- Anchors a cable harness inside a robot's hollow forearm, just after a joint that turns ±200°, so that twist and pull don't reach the plugs.
- Harness: two lines of 7 mm, three of 5 and two of 6. Tied flat they make a bundle 11 high. They leave a sleeve on the forearm's axis and should stay on that axis.
- Mounting: two lugs facing along the forearm, 62 mm past the sleeve's end, with M4 threads 43 each side of the middle and 20 below the axis.
- The forearm is 118 across inside. The part and the driver come in through a 112 opening at the far end.
- Load: cable pull and twist only.
- 200 a year.

The lugs face along the forearm while the cables run along it, so the part needs two faces at a right angle. One bend in 2 mm steel does that, and a laser blank costs no tool.

The foot is 96 mm wide and stands on both lugs. The tongue reaches 20 mm along the forearm. Its upper face lies 14.5 mm above the screws, which is 5.5 mm below the axis, so a bundle 11 mm high is centred on it. This height also leaves 8.5 mm between the screw heads and the tongue for the driver.

Two slots, 5.5 × 3.5 mm, take one cable tie that holds the lines flat. The bend has an inside radius of 2 mm, equal to the thickness. The free corners are rounded, and the part is deburred before zinc plating because cables lie on it.

The model, in CadQuery:

```python
"""Harness bracket. An angle, bent with an inside radius of its thickness.

The origin lies midway between the screw holes, on the face that meets the lugs, 20 below the forearm's axis.
y points up toward that axis, z along the forearm, away from the sleeve.
"""

import cadquery as cq

CLEAR = {2.5: 2.9, 3: 3.4, 4: 4.5, 5: 5.5, 6: 6.6, 12: 13.5}
CLAMP = (90, 14, 2)
TIE = (2.5, 1)
TIE_SLOTS = 28.5
BRACKET, BRACKET_SCREWS = (96, 7, 14.5, 20), 43  # the bent one in the forearm: width, below and above its screws, length of its tongue

(wide, low, top, tongue), t = BRACKET, CLAMP[2]

bracket = (
    cq.Workplane("YZ")
    .moveTo(-low, 0)
    .lineTo(top - 2 * t, 0)
    .tangentArcPoint((2 * t, 2 * t))
    .lineTo(top, tongue)
    .lineTo(top - t, tongue)
    .lineTo(top - t, 2 * t)
    .tangentArcPoint((-t, -t))
    .lineTo(-low, t)
    .close()
    .extrude(wide / 2, both=True)
    .edges("(|Z and <Y) or (|Y and >Z)")
    .fillet(t)
)

# screw holes
bracket = (
    bracket.copyWorkplane(cq.Workplane("XY"))
    .pushPoints([(-BRACKET_SCREWS, 0), (BRACKET_SCREWS, 0)])
    .circle(CLEAR[4] / 2)
    .cutBlind(t)
)

# tie slots through the tongue
width = TIE[0] + 1
bracket = (
    bracket.copyWorkplane(cq.Workplane("XZ", origin=(0, top, tongue - CLAMP[1] / 2)))
    .pushPoints([(-TIE_SLOTS, 0), (TIE_SLOTS, 0)])
    .slot2D(2 + width, width)
    .cutBlind(t)
)

result = bracket
```
